Please design the frame of a hand-cranked drill; 8,000 a year. Datum: the crossing of spindle (x, handle positive) and wheel axle (z, wheel negative).

- Spindle: 5.97 mm, running in both ends.
- Two 22 mm pinions thrust outward at x = ±41. Between them turns a shifter of 11.9 mm radius. All this is lowered in from +z.
- Wheel teeth: tips at z = −6.9 at 32.5 mm radius, −8.5 at 40.
- Axle: 8 mm, with a 13 mm head from z = −13 to −14.8; a 14 mm shim is clamped at z = −19 with 3 kN.
- Handle, at x = 54: four wedge dogs, 3.6 mm wide, 1.5 high, 60 degrees included; an M18 x 1 nut reaching to x = 46; a 12 x 3 mm thrust disc, flush.
- Chuck: comes to x = −51.

Loads: 60 N at 70 mm crank radius; 60 N sideways on the handle at x = 125; 6 N m about x when a stuck chuck is forced. Damp, dusty sheds.

Two bearings, an axle seat and a large opening in one piece suit a die-casting. I use zinc, painted, parted on the spindle's plane with 2 degrees of draft.

The opening is 82 x 26.6 mm, so the pinions thrust on its end faces. The rails are 3.5 mm thick at the parting and 11.2 mm deep, and their lower edge at z = −6.2 clears the wheel's teeth by 0.7 mm. A bridge 4.5 mm thick carries the axle; its inner face at z = −13 clears the shifter by 1.1 mm. The bridge blends into the rails with 2.5 mm radii, because cranking bends it there. The forced 6 N m sets the rails' thickness. Each pinion then pushes its end of the frame sideways with 3 N m / 9 mm = 333 N, and each rail bends under 167 N x 12.5 mm = 2.1 N m. In rails of 2.7 mm that would be about 165 MPa at the edge, and twist and the teeth's thrust would add 70; zinc yields at 200 to 250, so the edge could yield locally. At 3.5 mm the edge sees about 150 MPa.

The bearings are 9 and 10 mm long and reamed in line to 6 mm, each with an oil hole. The rear boss carries the M18 x 1 thread, the disc's pocket and four vee seats. These are 1.8 mm deep, so the dogs bear on their flanks and not on their tips.

The model, in CadQuery:

```python
"""Frame."""

from math import atan, hypot, radians, tan
import cadquery as cq

MODULE, WHEEL_TEETH, PINION_TEETH = 1.4, 56, 14
WHEEL_ADDENDUM = MODULE
WHEEL_PITCH_R, PINION_PITCH_R = MODULE * WHEEL_TEETH / 2, MODULE * PINION_TEETH / 2
CONE, CONE_LENGTH = atan(PINION_TEETH / WHEEL_TEETH), hypot(WHEEL_PITCH_R, PINION_PITCH_R)
WHEEL_D = 80
TEETH_INNER_D = 65
TIP_SLOPE = tan(CONE - atan(WHEEL_ADDENDUM / CONE_LENGTH))
FRAME_L, FRAME_W, FRAME_TOP, FRAME_R = 89, 33.6, 5, 6.5  # the width leaves rails of 3.5 mm, which bear a forced chuck
WINDOW_L, WINDOW_W, WINDOW_R, DRAFT = 82, 26.6, 5.5, 2
RAIL_DEPTH, WALL_DEPTH = 6.2, 9.5  # the rails reach down to the wheel's teeth, the end walls past its rim
PAD_X, PAD_Y, PAD_D, PAD_H = 37.3, 13.2, 3.6, FRAME_TOP + 0.2
BRIDGE_L, NOSE_X = 21, -50
BRIDGE_FOOT, BRIDGE_BLEND, BRIDGE_FLARE = WINDOW_W / 2 - 0.5, 2.5, 15  # the bridge's ends blend into the rails and run out under them
BRIDGE_IN = 13
BRIDGE_OUT = 17.5
TAIL_X = 54
BEARING_D = 6
OIL_X, OIL_D, OIL_CUP_D = 43.2, 2, 3
TAIL_THREAD = 18
TAIL_ROOT_D = 16.5
TAIL_ROOT_X = 47
THRUST_D, THRUST_T = 12, 3
DOGS = 4
DOG_W = 3.6
DOG_L = 1.5
DOG_FLANK = 30
AXLE_D, AXLE_BOSS_D, AXLE_BOSS_Z = 8, 16.5, -19
AXLE_SEAT_D = 13.5
AXLE_HEAD_Z = -14.8
nose_boss = [(11.5, NOSE_X, 1), (12.5, -47, 2), (15.5, -FRAME_L / 2 - 0.5, 1), (15.5, 2 - WINDOW_L / 2)]
wheel_room = [(TEETH_INNER_D, -RAIL_DEPTH), (WHEEL_D + 1.6, 0.7 - WHEEL_D / 2 * TIP_SLOPE, 0.8), (WHEEL_D + 2.2, -WALL_DEPTH - 1)]
oil_holes = [(-OIL_X, 0, nose_boss[-1][0] / 2), (OIL_X, 0, TAIL_ROOT_D / 2)]
tail_boss = [(TAIL_ROOT_D, WINDOW_L / 2 - 2), (TAIL_ROOT_D, TAIL_ROOT_X), (TAIL_THREAD, TAIL_ROOT_X + 0.8), (TAIL_THREAD, TAIL_X - 0.7), (TAIL_THREAD - 1.4, TAIL_X)]
PINION_BOSS_D = 13


def section(outside):
    """The half section of a round piece."""
    start, end = (0, outside[0][1]), (0, outside[-1][1])
    half = cq.Sketch().polygon([start, *[(p[0] / 2, p[1]) for p in outside], end, start])
    for d, z, radius in (p for p in outside if len(p) == 3):
        half = half.reset().vertices(cq.selectors.NearestToPointSelector((d / 2, z, 0))).fillet(radius)
    return half.reset()


def solid(outside, plane="XZ"):
    """An outline, closed along the axis and turned about it."""
    return cq.Workplane(plane).placeSketch(section(outside)).revolve(360, (0, 0, 0), (0, 1, 0))


def block(length, width, radius, top, depth, draft):
    """A rounded block with draft both ways from z = 0."""
    outline = cq.Sketch().rect(length, width).vertices().fillet(radius).reset()
    upper = cq.Workplane("XY").placeSketch(outline).extrude(top, taper=draft)
    lower = cq.Workplane("XY").placeSketch(outline).extrude(-depth, taper=draft)
    return upper.union(lower)


def dogs(length):
    """A cross of wedges below z = 0, which cuts the seats for the handle's dogs."""
    tip = DOG_W / 2 - length * tan(radians(DOG_FLANK))
    wedge = (
        cq.Workplane("XZ")
        .polyline([(-DOG_W / 2, 0), (-tip, -length), (tip, -length), (DOG_W / 2, 0)])
        .close()
        .extrude(TAIL_THREAD / 2 + 1)
    )
    cross = wedge
    for i in range(1, DOGS):
        cross = cross.union(wedge.rotate((0, 0, 0), (0, 0, 1), i * 360 / DOGS))
    return cross


def arch(width, depth):
    """What the bridge's outer or inner face encloses."""
    front = cq.Workplane("YZ").ellipse(width / 2, depth).extrude(BRIDGE_L)
    back = cq.Workplane("YZ").ellipse(width / 2, depth).extrude(-BRIDGE_L)
    return front.union(back)


def make_bridge():
    """The lower half of the arch, cut free at both ends with draft."""
    run_out = BRIDGE_FOOT + BRIDGE_L * tan(radians(BRIDGE_FLARE))
    plan = (
        cq.Sketch()
        .polygon([
            (BRIDGE_L / 2, -BRIDGE_FOOT),
            (1.5 * BRIDGE_L, -run_out),
            (1.5 * BRIDGE_L, run_out),
            (BRIDGE_L / 2, BRIDGE_FOOT),
            (BRIDGE_L / 2, -BRIDGE_FOOT),
        ])
        .vertices("<X")
        .fillet(BRIDGE_BLEND)
        .reset()
    )
    gap = cq.Workplane("XY").placeSketch(plan).extrude(AXLE_BOSS_Z, taper=-DRAFT)
    return (
        arch(FRAME_W - 0.6, BRIDGE_OUT)
        .cut(arch(WINDOW_W, BRIDGE_IN))
        .intersect(cq.Workplane("XY").rect(2 * BRIDGE_L, FRAME_W).extrude(AXLE_BOSS_Z))
        .cut(gap)
        .cut(gap.mirror("YZ"))
    )


def make_frame_casting():
    window = block(WINDOW_L, WINDOW_W, WINDOW_R, 2 * WALL_DEPTH, 2 * WALL_DEPTH, -DRAFT)
    frame = block(FRAME_L, FRAME_W, FRAME_R, FRAME_TOP, WALL_DEPTH, DRAFT)
    frame = frame.faces("|Z").edges().fillet(1)
    for side, boss, blend in ((-1, nose_boss, 2.5), (1, tail_boss, 1.5)):
        # the blend runs all along the line where the boss enters the block
        foot = cq.selectors.BoxSelector(
            (side * (WINDOW_L / 2 - 3), -9, -9), (side * (FRAME_L / 2 + 0.5), 9, FRAME_TOP + 0.5), boundingbox=True
        )
        frame = frame.union(solid(boss, "ZX")).edges(foot).fillet(blend)
    frame = frame.cut(solid(wheel_room)).cut(window)
    for plane in ("YZ", "ZY"):  # the pinions bear on these faces
        frame = frame.union(cq.Workplane(plane).workplane(offset=WINDOW_L / 2).circle(PINION_BOSS_D / 2).extrude(1))

    # ejector pads
    pads = cq.Workplane("XY").rarray(2 * PAD_X, 2 * PAD_Y, 2, 2)
    for turn, height in ((1, PAD_H), (-1, RAIL_DEPTH + 1)):
        pad = cq.Solid.makeCone(PAD_D / 2 + 0.1, PAD_D / 2 - 0.1, height, cq.Vector(0, 0, 0), cq.Vector(0, 0, turn))
        frame = frame.union(pads.eachpoint(lambda loc: pad.moved(loc)))
    dimple = cq.Solid.makeCone(1, 1.1, 0.5, cq.Vector(0, 0, PAD_H - 0.5))
    frame = frame.cut(pads.eachpoint(lambda loc: dimple.moved(loc)))

    frame = frame.union(make_bridge())  # the bridge, under the shifter
    axle_boss = cq.Solid.makeCone(
        AXLE_BOSS_D / 2, AXLE_BOSS_D / 2 + 0.3, -BRIDGE_IN - AXLE_BOSS_Z, cq.Vector(0, 0, AXLE_BOSS_Z)
    )
    foot = cq.selectors.BoxSelector((-9, -9, -BRIDGE_OUT - 0.5), (9, 9, -BRIDGE_IN - 1), boundingbox=True)
    return frame.union(cq.Workplane(obj=axle_boss)).edges(foot).fillet(1)


frame = make_frame_casting()
frame = frame.cut(cq.Workplane("YZ").workplane(offset=-TAIL_X).circle(BEARING_D / 2).extrude(2 * TAIL_X))
frame = frame.cut(cq.Workplane("YZ").workplane(offset=TAIL_X).circle(THRUST_D / 2).extrude(-THRUST_T))
frame = frame.cut(dogs(DOG_L + 0.3).rotate((0, 0, 0), (0, 1, 0), 90).translate((TAIL_X, 0, 0)))
for place in oil_holes:
    frame = frame.copyWorkplane(cq.Workplane("XY", origin=place)).cskHole(OIL_D, OIL_CUP_D, 90, 6)
frame = frame.cut(cq.Workplane("XY").circle(AXLE_D / 2).extrude(AXLE_BOSS_Z))
frame = frame.cut(cq.Workplane("XY").circle(AXLE_SEAT_D / 2).extrude(AXLE_HEAD_Z))

result = frame
```
